Cooling air in a 1U switch runs from front to rear, and has to pass through the chip's heat sink instead of over or beside it; the supplies on the right draw their own air and must be parted off as far back as the sink's centre. Measured from the left wall's inner face, the front panel's inner face and the board's top, the sink's centre lies at 150.5 and 129 mm. Its base is 110 mm wide and reaches 7.5 mm up, its fins are 85.3 mm wide and reach 33.5 mm, and screw heads from 18 mm before and behind its centre reach 35.0 mm. The lid's underside is at 35.6 mm, but within 26.5 mm of the front panel its joint with the panel reaches down to 34.4 mm. The lid is set down 10 mm behind its place and slid forward. The parting line must lie 294.5 to 296.5 mm from the left wall; above 34.8 mm there is free room to its right. The fans can build up 220 Pa, and we need 4,000 a year.

The part only has to turn air, so it is a 0.5 mm film of flame-retardant polycarbonate, cut on a steel-rule die and folded hot. One wall crosses the case at the sink's centre, then turns forward along the parting line.

It hangs from the lid by two glued flanges, 7 mm deep behind the cross wall and 12 mm wide beside the parting wall. With the lid slid back 10 mm, the 7 mm flange reaches 17 mm behind the sink's centre, and so stays 1 mm clear of the rear screw heads all the way. A flange 15 mm deep would pass over them with only 0.1 mm to spare, which the glue can use up, and its edge could then catch when the lid comes off. At 220 Pa a free wall 35 mm high sees 0.14 N mm per mm of length, about 3 MPa. On the 6 mm of the flange that lie flat, this pulls at the glue with 6 x 0.14 / 6², about 0.02 MPa, which is little for a glue.

The cut-out follows the sink in two steps: 112 mm wide round the base, 88.2 mm round the fins. It leaves 0.3 mm over the fins, because air takes any open way above them. The lower edge stays 0.5 mm off the board, and both ends stop 1 mm from the walls, so the lid can go on without these edges catching.

CAD program (CadQuery, mm):

```python
"""Air guide. A film wall under the lid: it shuts the way over and beside the sink, and turns forward to give the supplies their own air.

x = 0 is the middle of the case, y = 0 the front panel's outer face, z = 0 the underside of the case's floor.
The left wall's inner face lies at x = -219.5, the front panel's inner face at y = 1, the board's top at z = 7.6.
"""

import math

import cadquery as cq

WIDTH = 443
HEIGHT = 44
TRAY_T = 1
LID_T = 0.8
PLAY = 0.2  # between coated sheets
SIDE = WIDTH / 2 - LID_T - PLAY  # outside of the tray's side walls
SEAM = 15.5
LEDGE = 12
BOARD_Z, BOARD_T = 6, 1.6
TOP = BOARD_Z + BOARD_T
CHIP_X = -69
CHIP_Y = 130
CHIP_H = 3
PAD_T = 0.5
SINK_W = 110
SINK_BASE = 4
SINK_H = 30
FIN_PITCH = 4.2
FINS = 21
SINK_Z = TOP + CHIP_H + PAD_T
FILM_T, PARTITION_X = 0.5, 75.5


def bent(plane, corner, end, t):
    """Section of bent sheet: two legs from an outer corner, one to end x and one to end y; the inner bend radius is t."""
    x, y = corner
    dx = math.copysign(t, end[0] - x)
    dy = math.copysign(t, end[1] - y)
    return (
        plane.moveTo(end[0], y)
        .lineTo(x + 2 * dx, y)
        .tangentArcPoint((x, y + 2 * dy), relative=False)
        .lineTo(x, end[1])
        .lineTo(x + dx, end[1])
        .lineTo(x + dx, y + 2 * dy)
        .tangentArcPoint((x + 2 * dx, y + dy), relative=False)
        .lineTo(end[0], y + dy)
        .close()
    )


t, roof, low = FILM_T, HEIGHT - LID_T, TOP + 0.5
left, top = -SIDE + 2 * TRAY_T, roof - 3 * t - PLAY
front, back = SEAM + LEDGE + 2, CHIP_Y - 3

wall = bent(
    cq.Workplane("XY", origin=(0, 0, low)),
    (PARTITION_X + t, CHIP_Y + t),
    (left, 2 * TRAY_T),
    t,
).extrude(top - low)

rear_flange = bent(
    cq.Workplane("YZ", origin=(left, 0, 0)),
    (CHIP_Y, roof),
    (CHIP_Y + 7, top),  # stays clear of the sink's screw heads while the lid slides 10
    t,
).extrude(PARTITION_X - 3 - left)

side_flange = bent(
    cq.Workplane("XZ", origin=(0, back, 0)),
    (PARTITION_X, roof),
    (PARTITION_X + 12, top),
    t,
).extrude(back - front)

# room for the sink's fins and its wider base
sink = cq.Workplane("XY", origin=(CHIP_X, CHIP_Y, 0))
fins = sink.box(FINS * FIN_PITCH, 4, SINK_Z + SINK_H + 0.3, centered=(True, True, False))
base = sink.box(SINK_W + 2, 4, SINK_Z + SINK_BASE + 0.5, centered=(True, True, False))

result = wall.union(rear_flange).union(side_flange).cut(fins).cut(base)
```
